A gearbox has an inspection opening of 24 mm diameter in its flat, milled side wall, and this part closes it so that a fitter can look at the gears without draining more than he must. Three M6 tapped holes lie on a 50 mm circle about the opening, 120 degrees apart with one straight below. They run right through the wall and the bosses behind it, 14 mm in all, and the oil stands 48 mm above the opening's centre, so it reaches their threads. The outside meets mud, stones and pressure washing; 300 are needed a year.

The oil's pressure is negligible, so sealing and rough handling set the shape. A disc of 64 mm gives a wide flat land round the opening for liquid sealant. The screws' threads take sealant too, or oil would creep out along them and under their heads. A turned pilot of 23.8 mm, 3 mm long, centres it in the 24 mm hole, and its chamfer helps it in.

The cover is sand-cast iron. The plate is 6 mm thick inside a rim 9 mm high, and six tapered ribs run out from a central boss. The three screw bosses lie midway between ribs, so the heads have flat seats 10 mm above the joint; an M6 × 20 screw then reaches 10 mm into the wall. All outer walls have draft so that the pattern leaves the sand. Only the joint and pilot are turned, and three holes of 6.6 mm drilled.

CAD program (build123d, mm):

```python
"""Sight cover. The joint lies at z = 0 and z points outward; on the gearbox y points down, so the hole at +y is the lowest."""

from math import acos, cos, radians, sin, tan
from build123d import *

def polar(r, angle, centre=(0, 0)):
    return (centre[0] + r * cos(radians(angle)), centre[1] + r * sin(radians(angle)))


def both_sides(half):
    """A symmetric outline from the corners of its right half."""
    return [*half, *((-c[0], *c[1:]) for c in half[::-1] if c[0])]


def ring_of(count, r, start=0, centre=(0, 0)):
    return [polar(r, start + 360 * k / count, centre) for k in range(count)]


def flipped(points):
    """Places given with v upward, for this part, whose y points down."""
    return [(u, -v) for u, v in points]


DRAFT = 1.5
SIGHT_D = 24
SIGHT_HOLES = ring_of(3, 25, 30)
CUT = Mode.SUBTRACT


def line_of(corners, close=False):
    """A wire through corners (u, v) or (u, v, radius)."""
    points, edges, ends = [Vector(*c[:2]) for c in corners], [], []
    for k, (c, p) in enumerate(zip(corners, points)):
        if len(c) < 3 or not c[2]:
            ends.append((p, p))
            continue
        a, b = (points[k - 1] - p).normalized(), (points[(k + 1) % len(points)] - p).normalized()
        half = acos(a.dot(b)) / 2
        ends.append((p + a * (c[2] / tan(half)), p + b * (c[2] / tan(half))))
        edges.append(Edge.make_three_point_arc(ends[-1][0], p + (a + b).normalized() * (c[2] / sin(half) - c[2]), ends[-1][1]))
    edges += [Edge.make_line(a[1], b[0]) for a, b in zip(ends, ends[1:] + ends[:close]) if (a[1] - b[0]).length > 1e-6]
    return Wire(edges)


def shape(corners, plane=Plane.XY):
    """A sketch with those corners, facing the way the plane does."""
    face = Face(line_of(corners, True))
    return plane * (face if face.normal_at().Z > 0 else -face)


def turn(profile, at=((0, 0),), plane=Plane.XY, mode=Mode.ADD):
    """Revolves a profile of (diameter, z) or (diameter, z, radius) about each place."""
    body = Solid.revolve(shape([(c[0] / 2, *c[1:]) for c in profile], Plane.XZ), 360, Axis.Z)
    add([plane.location * Pos(*c) * body for c in at], mode=mode)


def pins(d, z0, z1, at=((0, 0),), plane=Plane.XY, mode=Mode.ADD):
    add([plane.location * Pos(*c, min(z0, z1)) * Solid.make_cylinder(d / 2, abs(z1 - z0)) for c in at], mode=mode)


def holes(d, at=((0, 0),), z0=-2000, z1=2000, plane=Plane.XY):
    pins(d, z0, z1, at, plane, CUT)


def lean(height):
    return abs(height) * tan(radians(DRAFT))


def bosses(d, z0, z1, at):
    turn([(0, z0), (d + 2 * lean(z1 - z0), z0), (d, z1), (0, z1)], at)


def sight_cover_casting(stock=0):
    with BuildPart() as cover:
        turn([(0, -3 - stock), (64.6, -3 - stock), (64, 9, 1.5), (57, 9, 1), (56, 6), (20, 6, 1), (18, 15, 5), (0, 15)])
        for way in range(0, 360, 60):
            add(Rot(0, 0, way) * Solid.make_loft([Plane.YZ.offset(r) * line_of(both_sides([(half, 5), (1.5, top)]), True) for r, half, top in ((6, 3.5, 13), (29.5, 2.5, 8))], True))
        bosses(12, 5, 10, flipped(SIGHT_HOLES))
    return cover.part


with BuildPart() as cover:
    add(sight_cover_casting())
    turn([(SIGHT_D - 1.2, -3), (70, -3), (70, 0), (SIGHT_D - 0.2, 0), (SIGHT_D - 0.2, -2.5)], mode=CUT)
    holes(6.6, flipped(SIGHT_HOLES))

result = cover.part
```
